After a sensor has been filled with resin through its plug, this part shuts the filling hole. Depths run from the floor of the plug's cup, inward.

- Hole: 1.8 mm in diameter through a 1 mm polyamide wall, with a recess at the cup side 2.6 mm across and 0.4 mm deep.
- Four 1 mm contact pins surround it on a 5 mm circle.
- A cable socket comes down to the cup's floor, so nothing may stand proud.
- Behind the wall is a small air space; a circuit board begins at 1.3 mm.
- It is pushed in from the cup side, over a trace of wet resin, and must stay in place by itself during the cure.
- -25 to 70 C. 100,000 a year.

A press fit holds the stopper until the resin in the hole has set. The shank is 1.9 mm across in the 1.8 mm hole, and both are polyamide, so they yield together.

The head is 2.5 mm across and 0.4 mm thick. It fills the recess with 0.05 mm of play a side, stops on the recess's floor and lies flush with the cup. It also stays 0.75 mm clear of the pins.

The whole piece is 1.1 mm long. Its 0.1 mm lead-in chamfer therefore comes out just past the wall, the full remaining 0.6 mm of hole is gripped, and 0.2 mm is left before the board.

It is injection moulded in PA6, parted at the head's outer face. The gate sits in the middle of that face, away from the shank that seals, and is trimmed flush.

The model, in CadQuery:

```python
"""Stopper."""

import cadquery as cq

edge_break = 0.1
cup_depth = 9
pocket_z = 10
port_d, stopper_d, stopper_head, stopper_tight = 1.8, 2.5, 0.4, 0.1

stopper = (
    cq.Workplane("XY")
    .circle((port_d + stopper_tight) / 2)
    .extrude(pocket_z - cup_depth + edge_break)
    .faces(">Z")
    .edges()
    .chamfer(edge_break)
    .union(cq.Workplane("XY").circle(stopper_d / 2).extrude(stopper_head))
)

result = stopper
```
